Between a drone's two decks, at z 13.5 and 36.5, this left cover shields the electronics from knocks and must come off with one screw at the field; 1,500 are made a year. With x outboard from the centreline and y aft from the craft's middle, it meets a metal cheek at x 15.6, with an M1.6 thread at y −54.2, z 24; 5 mm posts at x 13, y ±24.7; and the tail's side wall, whose inner face is at x 15.8 and whose front edge is at y 82.3 from z 25 to 33. A transmitter needs everything inside x 17 from y 29.5 to 63.5 up to z 26.5, propellers pass no nearer than x 24, motor wires enter over the lower deck near y −15 and 16, and 20 mm battery straps pass under the upper deck at y 0.5 and 51.

One screw means that the other end must hook. A tongue at the rear carries a lip that reaches about 2.7 mm behind the tail's wall; the nose then swings in against the cheek and takes the screw.

PC-ABS is tough enough for knocks, and injection moulding gives the faceted shell, ribs and hook in one shot. The wall is 1.7 mm thick, thinning to about 1.2 mm beside the transmitter to keep its space. The belt bulges to x 22.2 at most, clear of the propellers.

Two ribs with hollowed ends bear on the posts, so a side knock goes into metal. Notches 3.8 mm high let in the motor wires. The top edge drops about 2.7 mm below the deck over 26 and 23.5 mm for the straps.

A small three-cornered vent opens near the rear. The lines and gills are 0.4 mm deep and only decorative.

CAD program (CadQuery, mm):

```python
"""Left panel."""

import math
import cadquery as cq

BOTTOM_T = 3
ARM_T = 6
MIDDLE_T = 2.5
STACK_ROOM = 23
Z_BOTTOM = 2
Z_ARM = Z_BOTTOM + BOTTOM_T
Z_MIDDLE = Z_ARM + ARM_T
Z_DECK = Z_MIDDLE + MIDDLE_T
Z_TOP = Z_DECK + STACK_ROOM
M16_CLEAR = 1.8
POST_D = 5
POST_PLAY = 0.3
FRONT_POST = (13, -24.7)
MID_POST = (13, 24.7)
VIDEO_Y = 46.5
VIDEO_ROOM = 34  # a bare square of deck, and the clear width between the panels, for cased transmitters to 33.5 x 33.5 x 13
CHEEK_IN, CHEEK_OUT, CHEEK_FLOOR = 11.5, 17, 15.6
PANEL_SCREW = (-54.2, 24)
SEAM = 0.2
PANEL_TOP = Z_TOP - SEAM
PANEL = [
    (-59.3, (17.2, 23.9), (17.5, 24.3), (17.7, 24.7), (17.7, 25.3), (17.2, 25.8)),
    (-48.1, (17.3, 15.2), (18.8, 18), (20, 21), (20.2, 27), (17.2, 28.4)),
    (-46, (17.7, Z_DECK), (19.4, 18), (20.3, 21), (20.5, 27.3), (17.2, 28.9)),
    (-34, (20.3, Z_DECK), (21.2, 18), (22, 22), (21.8, 29), (17.2, 31.6)),
    (-29.8, (21, Z_DECK), (21.6, 18), (22.2, 23), (21.2, 30.3), (17.2, 32.6)),
    (-28.1, (21, Z_DECK), (21.6, 18), (22.2, 23), (21, 31), (17.1, PANEL_TOP)),
    (-21, (21, Z_DECK), (21.6, 19), (22.2, 24.5), (20, 32), (16.7, PANEL_TOP)),
    (-14.5, (21, Z_DECK), (21.6, 19), (22.2, 24.5), (19.2, 31), (15, PANEL_TOP)),
    (-12.5, (21, Z_DECK), (21.6, 19), (22.2, 24.5), (19, 31), (14.8, 33.8)),
    (13.5, (20.4, Z_DECK), (21, 19), (21.6, 24.5), (19, 31), (14.8, 33.8)),
    (15, (20.3, Z_DECK), (20.9, 19), (21.5, 24.5), (19, 31), (15, PANEL_TOP)),
    (19, (20.1, Z_DECK), (20.7, 19), (21.3, 24.5), (19.3, 30.5), (16.8, PANEL_TOP)),
    (27, (19.5, Z_DECK), (20.3, 19), (21.1, 24.5), (19.1, 30.5), (16.8, PANEL_TOP)),
    (37, (18.7, Z_DECK), (19.6, 19), (20.5, 24.5), (20.3, 28.5), (14.4, PANEL_TOP)),
    (39, (18.6, Z_DECK), (19.5, 19), (20.4, 24.5), (20.2, 28.5), (14.5, 33.6)),
    (49, (18.2, Z_DECK), (19.6, 19), (20.2, 24.5), (20, 28.5), (14.5, 33.6)),
    (54, (18.2, Z_DECK), (19.7, 19.5), (18.6, 22.8), (18.4, 30.7), (14.5, 33.6)),
    (62.5, (18.2, Z_DECK), (19.6, 20), (18.4, 23.3), (18.2, 31.5), (14.5, 33.8)),
    (64.5, (18.2, Z_DECK), (19.5, 20), (18.4, 23.4), (18.2, 31.8), (14.5, PANEL_TOP)),
    (73.4, (17.4, Z_DECK), (18.5, 20), (17.9, 24.3), (17.6, 32.8), (16.6, PANEL_TOP)),
]
PANEL_WALL, PANEL_LEDGE = 1.7, 2.6
WIRE_NOTCHES = [[(-21.2, 12), (-20.5, 17.3, 0.8), (-13, 17.3, 1), (-7.5, 12)], [(7.5, 12), (13, 17.3, 1), (24, 17.3, 0.8), (24.7, 12)]]
PANEL_VENT = [(61.3, 23.6, 0.4), (65.2, 21.3, 0.4), (65.2, 26, 0.4)]  # in the left panel
PANEL_LINES = [[(-30.1, 25.1), (-28.1, 25.1), (-23.4, 27.7), (-9.1, 27.7)], [(13.9, 20.4), (20.3, 20.4), (23.5, 22.9), (25.3, 22.9)],
               [(31.6, 22.6), (34.5, 22.6), (38.9, 26.7), (47.7, 26.7)], [(51.2, 22.2), (54.5, 19.4), (64.7, 20.5)]]  # sunk lines, in (y, z)
PANEL_LINE_H, PANEL_LINE_DEPTH = 1.1, 0.4
PANEL_GILLS = [(6, (-8.9, 16.4), (3.3, 0), 1.5, (2.2, 3.1)), (3, (-37.3, 19), (1.6, -1.55), 1.1, (1.6, 2.1))]  # sunk likewise: count, first corner, step, width, slant
PANEL_DENTS = [([(-48, 25.7), (-45.8, 24), (-43, 26.5)], 19.7), ([(-48, 19.6), (-40.5, 21), (-45, 21.4)], 19.6)]  # rim, x of the point
TONGUE_Z, TONGUE_END, TONGUE_X = (25.1, 32.9), 82.1, (16.1, 17.7)
LIP_X, LIP_END = (14.6, 15.6), 85  # hooks behind the tail's wall
PANEL_BOSS, PANEL_HEAD_ROOM, PANEL_SCREW_SEAT = 5.4, 3.5, 17.2
TONGUE = [(TONGUE_X[0], PANEL[-1][0] - 1), (TONGUE_X[1], PANEL[-1][0] - 1), (TONGUE_X[1], TONGUE_END), (LIP_X[1], TONGUE_END), (LIP_X[1], LIP_END - 1),
          (LIP_X[1] - 0.1, LIP_END), (LIP_X[0], LIP_END), (LIP_X[0], TONGUE_END - PANEL_WALL), (TONGUE_X[0], TONGUE_END - PANEL_WALL - 0.5)]
SADDLE_Z, SADDLE = 21, (7, 1.1)  # ribs that bear on the standoffs
DRAFT = 1


def side_plane(x):
    return cq.Workplane("YZ", origin=(x, 0, 0))


def opening(corners, x=CHEEK_IN, length=12):
    """A prism along x through corners (y, z) or (y, z, radius), rounded wherever a radius is given."""
    body = side_plane(x).polyline([c[:2] for c in corners]).close().extrude(length)
    for y, z, *radius in corners:
        if radius:
            corner = cq.selectors.NearestToPointSelector((x + length / 2, y, z))
            body = body.edges(corner).fillet(radius[0])
    return body


def faceted(sections):
    """A solid with flat facets through closed sections of equally many points."""
    def facet(*points):
        return cq.Face.makeFromWires(cq.Wire.makePolygon([cq.Vector(p) for p in points], close=True))

    faces = [facet(*sections[0]), facet(*sections[-1])]
    for near, far in zip(sections, sections[1:]):
        for k in range(len(near)):
            a, b, c, d = (cq.Vector(p) for p in (near[k - 1], near[k], far[k], far[k - 1]))
            if abs((b - a).cross(c - a).normalized().dot(d - a)) < 1e-7:
                faces.append(facet(a, b, c, d))
            elif (a - c).Length < (b - d).Length:
                faces += [facet(a, b, c), facet(a, c, d)]
            else:
                faces += [facet(a, b, d), facet(b, c, d)]
    return cq.Solid.makeSolid(cq.Shell.makeShell(faces)).fix()


def panel_inside(y, foot, hip, belt, shoulder, top):
    """The (x, z) of a panel section's inner face, foot to top."""
    ledge = PANEL_LEDGE if top[1] < PANEL_TOP else PANEL_WALL
    under = shoulder[1] - min(1, (shoulder[1] - belt[1]) / 3)
    inside = [(x - PANEL_WALL, z) for x, z in (foot, hip, belt)]
    inside.append((shoulder[0] - PANEL_WALL, under))
    if abs(y - VIDEO_Y) < VIDEO_ROOM / 2 + 2:
        inside = [(max(x, VIDEO_ROOM / 2), z) for x, z in inside]
    inside += [(top[0] - ledge + 0.05, top[1] - min(1, (top[1] - under) / 2)), (top[0] - ledge, top[1])]
    return [(max(x, CHEEK_FLOOR + SEAM) if y < -29 else x, z) for x, z in inside]


def panel_shell():
    return faceted([[(x, y, z) for x, z in outside + panel_inside(y, *outside)[::-1]] for y, *outside in PANEL])


def panel_behind(depth=PANEL_WALL / 2):
    """All that lies further inboard than that depth under the panel's outer face."""
    return faceted([[(x - depth, y, z) for x, z in outside] + [(0, y, outside[-1][1]), (0, y, outside[0][1])] for y, *outside in PANEL])


def panel_lines():
    """The sunk lines and gills in the panel's outer face."""
    lines = side_plane(CHEEK_OUT)
    for line in PANEL_LINES:
        lines = lines.polyline([(y, z - PANEL_LINE_H / 2) for y, z in line] + [(y, z + PANEL_LINE_H / 2) for y, z in line[::-1]]).close()
    for count, first, step, width, (run, rise) in PANEL_GILLS:
        for k in range(count):
            y, z = first[0] + step[0] * k, first[1] + step[1] * k
            lines = lines.polyline([(y, z), (y + width, z), (y + width + run, z + rise), (y + run, z + rise)]).close()
    return lines.extrude(7).cut(panel_behind(PANEL_LINE_DEPTH))


def saddle(y, length=9):
    """A rib with sharp corners that widens outboard by the draft."""
    spread = 2 * length * math.tan(math.radians(DRAFT))
    return (
        side_plane(FRONT_POST[0] + 1)
        .center(y, SADDLE_Z)
        .rect(*SADDLE)
        .workplane(offset=length)
        .rect(SADDLE[0] + spread, SADDLE[1] + spread)
        .loft(ruled=True)
    )


def side_panel():
    """A panel as it lies on +x, with the three-cornered vent."""
    boss = side_plane(CHEEK_FLOOR).pushPoints([PANEL_SCREW]).circle(PANEL_BOSS / 2).extrude(5, taper=-DRAFT)
    ribs = boss.union(saddle(FRONT_POST[1])).union(saddle(MID_POST[1])).intersect(panel_behind())
    tongue = cq.Workplane("XY", origin=(0, 0, TONGUE_Z[0])).polyline(TONGUE).close().extrude(TONGUE_Z[1] - TONGUE_Z[0])

    part = cq.Workplane(obj=panel_shell()).union(ribs).union(tongue)
    for corners in WIRE_NOTCHES + [PANEL_VENT]:
        part = part.cut(opening(corners))
    part = part.cut(panel_lines())
    for rim, deepest in PANEL_DENTS:
        y, z = (sum(c) / 3 for c in zip(*rim))
        part = part.cut(faceted([[(deepest + rise, y + (a - y) * size, z + (b - z) * size) for a, b in rim] for rise, size in ((0, 0.3), (0.7, 1), (4, 1.3))]))
    posts = (
        cq.Workplane("XY", origin=(0, 0, Z_DECK))
        .pushPoints([FRONT_POST, MID_POST])
        .circle((POST_D + POST_PLAY) / 2)
        .extrude(STACK_ROOM + 1)
    )
    return (
        part.cut(posts)
        .copyWorkplane(side_plane(PANEL_SCREW_SEAT + 5))
        .pushPoints([PANEL_SCREW])
        .cboreHole(M16_CLEAR, PANEL_HEAD_ROOM, 5)
    )


result = side_panel()
```
